This pad spreads the pull of the upper foot strap over a visitor's shoe, on a frame for trying a running blade.

- It lies on a 3 mm foam cushion. The cushion's upper face has a crown of 25 mm radius, with flanks falling at 72° to the horizontal.
- On one flank a strap 22 mm wide and 3 mm thick arrives. It has holes for an M4 screw at 30 mm steps, and must be moved from one to the next. The screw's nut is a tab 11 × 13 mm and 6 mm high on top of the strap.
- On the other flank sits a ratchet with a base 30 × 38 mm and two M4 threads 16 mm apart, screwed from below.
- The foot lifts against the pad with 300 N, which the strap's two sides share.
- Screw heads must not press on the foot.
- 40 a year; no tooling budget.

Each side of the strap pulls with 300 / (2 × sin 72°) = 158 N. Pressure on the crown is that pull over radius times width. The bare 22 mm strap would give 158 / (25 × 22) = 0.29 MPa; a pad 54 mm wide brings it to 0.12 MPa. It narrows to 32 mm at its ends, still wider than the ratchet.

The body is a 3.5 mm strip with rounded edges: two 54 mm flats joined by the crown. On one flat a guide with a 22.6 × 3.6 mm tunnel keeps the strap in line. A window in its roof gives access to the tab when the strap is moved. All three screws are countersunk from below.

Tunnel, window and arch in one piece would need a costly mould, so it is sintered in PA12. It lies on its edge, so the layers run along the strap and the pull doesn't part them. A shallow groove borders the crown and the ratchet's flank.

CAD program (CadQuery, mm):

```python
"""Instep pad. y points up and z across the strap; the origin lies midway between the strap's two pivots on the frame."""

import math
import cadquery as cq

M4 = 4
CLEAR = {M4: 4.5}  # clearance holes
SINK = {M4: 9.2}  # countersinks for ISO 10642 heads
PRINT_PLAY = 0.3
HEEL_HALF = 46
STRAP_W = 22
STRAP_T = 3
PAD_T = 3.5
PAD_EDGE = 1.2
INSTEP_PAD_R = 4
INSTEP_PAD_W, INSTEP_END_W, INSTEP_FLARE = 54, 32, 60
PAD_SEAM_IN = 5  # a groove borders the instep pad, from its guide on
INSTEP_RISE, INSTEP_SHOULDER, INSTEP_FLAT, ADJUSTER_FLAT = 42, (40, -18), 54, 73
INSTEP_SEAT_IN = 3
GUIDE_SIZE, GUIDE_WALL, GUIDE_SLOPE, GUIDE_PLAY = (50, 31, 5), 2, 15, 0.6
GUIDE_WINDOW, GUIDE_WINDOW_AT = (28, 15, 4), 2
TAB_AT = 35
FLUTE = (0.8, 0.4)
RATCHET_SCREWS = (12, 28)


def direction(degrees):
    return cq.Vector(math.cos(math.radians(degrees)), math.sin(math.radians(degrees)), 0)


class Track:
    """A line in the XY plane, of straights and tangent arcs (radius, degrees; left is positive). Offsets count to its left."""

    def __init__(self, start, heading, legs):
        self.legs, self.length, point = [], 0, cq.Vector(start)
        for leg in legs:
            radius, turn = leg if isinstance(leg, tuple) else (0, 0)
            run = radius * math.radians(abs(turn)) if turn else leg
            self.legs.append((self.length, run, turn, point, heading))
            self.length += run
            point, heading = self.point(self.length), heading + turn

    def _leg(self, s):
        return next((leg for leg in reversed(self.legs) if s >= leg[0]), self.legs[0])

    def start(self, leg):
        return self.legs[leg][0]

    def heading(self, s):
        begin, run, turn, _, heading = self._leg(s)
        return heading + turn * (s - begin) / run

    def along(self, s):
        return direction(self.heading(s))

    def left(self, s):
        return direction(self.heading(s) + 90)

    def point(self, s, offset=0):
        begin, run, turn, point, heading = self._leg(s)
        half = math.radians(turn * (s - begin) / run / 2)
        chord = (s - begin) * (math.sin(half) / half if half else 1)
        return point + direction(heading + math.degrees(half)) * chord + self.left(s) * offset

    def plane(self, s, offset=0):
        return cq.Plane(self.point(s, offset), self.along(s), self.left(s))

    def spans(self, s0, s1):
        cut = [(max(s0, begin), min(s1, begin + run), turn) for begin, run, turn, *_ in self.legs]
        return [span for span in cut if span[1] - span[0] > 1e-6]

    def sections(self, profile, offset, s0, s1, middle=lambda s: 0):
        """For each leg, the cross sections of a strip: profile(s) has x across the strip, and stands at that offset."""
        for a, b, turn in self.spans(s0, s1):
            count = max(round((b - a) / 6), round(abs(self.heading(b) - self.heading(a)) / 12), 3) if turn else max(round((b - a) / 12), 3)
            places = [a + (b - a) * k / count for k in range(count + 1)]
            planes = [cq.Plane(self.point(s, offset) + cq.Vector(0, 0, middle(s)), (0, 0, 1), self.along(s)) for s in places]
            yield [profile(s).moved(cq.Location(plane)) for s, plane in zip(places, planes)]


def flat_strip(width, thick, corner=0):
    """The profile of a strip whose width changes along it."""
    def profile(s):
        x, y = width(s) / 2, thick / 2
        wire = cq.Wire.makePolygon([(-x, -y, 0), (x, -y, 0), (x, y, 0), (-x, y, 0)], close=True)
        return wire.fillet2D(corner, wire.Vertices()) if corner else wire
    return profile


def eased(rows):
    """A smooth run through (place, size) rows, level at each of them."""
    def size(s):
        (a, u), (b, v) = next((pair for pair in zip(rows, rows[1:]) if s <= pair[1][0]), rows[-2:])
        f = min(max((s - a) / (b - a), 0), 1)
        return u + (v - u) * f * f * (3 - 2 * f)
    return size


def rounded_rect(length, width, radius):
    return cq.Sketch().rect(length, width).vertices().fillet(radius)


def round_end(plane, width, radius, depth=14):
    """Rounds the two corners of a strip that ends at the plane's origin and runs along its x."""
    strip = (
        cq.Workplane(plane)
        .center(-width, 0)
        .placeSketch(rounded_rect(2 * width, width, min(radius, width / 2 - 0.01)))
        .extrude(depth / 2, both=True)
    )
    return cq.Workplane(plane).center(-radius / 2 + 1, 0).box(radius + 2, width + 4, depth).cut(strip)


def reverse(plane):
    return cq.Plane(plane.origin, -plane.xDir, plane.zDir)


ADJUSTER = Track((-HEEL_HALF, 0), 90, [INSTEP_RISE, INSTEP_SHOULDER, ADJUSTER_FLAT])
INSTEP_PAD_FROM = ADJUSTER.point(ADJUSTER.start(2), -PAD_T)
INSTEP_SLOPE = ADJUSTER.heading(ADJUSTER.length)
INSTEP_CROWN = -(INSTEP_PAD_FROM.x + INSTEP_FLAT * math.cos(math.radians(INSTEP_SLOPE))) / math.sin(math.radians(INSTEP_SLOPE))
INSTEP_PAD = Track(INSTEP_PAD_FROM, INSTEP_SLOPE, [INSTEP_FLAT, (INSTEP_CROWN, -2 * INSTEP_SLOPE), INSTEP_FLAT])
instep_pad_width = eased([(0, INSTEP_END_W), (INSTEP_FLARE, INSTEP_PAD_W), (INSTEP_PAD.length - INSTEP_FLARE, INSTEP_PAD_W), (INSTEP_PAD.length, INSTEP_END_W)])
INSTEP_SCREWS = [TAB_AT, *[INSTEP_PAD.length - INSTEP_SEAT_IN - x for x in RATCHET_SCREWS]]


def under(pad, places):
    """The inner face of a pad, at places along it."""
    planes = [pad.plane(s) for s in places]
    return [cq.Plane(plane.origin, plane.xDir, -plane.zDir) for plane in planes]


guide = INSTEP_PAD.plane(INSTEP_FLAT / 2, PAD_T)
pad = cq.Workplane("XY")
for sections in INSTEP_PAD.sections(flat_strip(instep_pad_width, PAD_T, PAD_EDGE), PAD_T / 2, 0, INSTEP_PAD.length):
    pad = pad.union(cq.Workplane(obj=cq.Solid.makeLoft(sections)))
for end in (reverse(INSTEP_PAD.plane(0)), INSTEP_PAD.plane(INSTEP_PAD.length)):
    pad = pad.cut(round_end(end, INSTEP_END_W, INSTEP_PAD_R))
for side in (-1, 1):
    for sections in INSTEP_PAD.sections(flat_strip(lambda s: FLUTE[0], 2 * FLUTE[1]), PAD_T, INSTEP_FLAT + PAD_SEAM_IN, INSTEP_PAD.length - PAD_SEAM_IN,
                                        lambda s: side * (instep_pad_width(s) / 2 - PAD_SEAM_IN)):
        pad = pad.cut(cq.Workplane(obj=cq.Solid.makeLoft(sections)))
pad = pad.union(
    cq.Workplane(guide)
    .placeSketch(rounded_rect(*GUIDE_SIZE))
    .extrude(STRAP_T + GUIDE_WALL + GUIDE_PLAY, taper=GUIDE_SLOPE)
)
pad = pad.cut(
    cq.Workplane(guide)
    .box(INSTEP_FLAT, STRAP_W + 2 * PRINT_PLAY, STRAP_T + GUIDE_PLAY, centered=(True, True, False))
)
pad = pad.cut(
    cq.Workplane(guide)
    .center(GUIDE_WINDOW_AT, 0)
    .placeSketch(rounded_rect(*GUIDE_WINDOW))
    .extrude(3 * STRAP_T)
)
for plane in under(INSTEP_PAD, INSTEP_SCREWS):
    pad = pad.copyWorkplane(cq.Workplane(plane)).cskHole(CLEAR[M4], SINK[M4], 90, depth=PAD_T)

result = pad
```
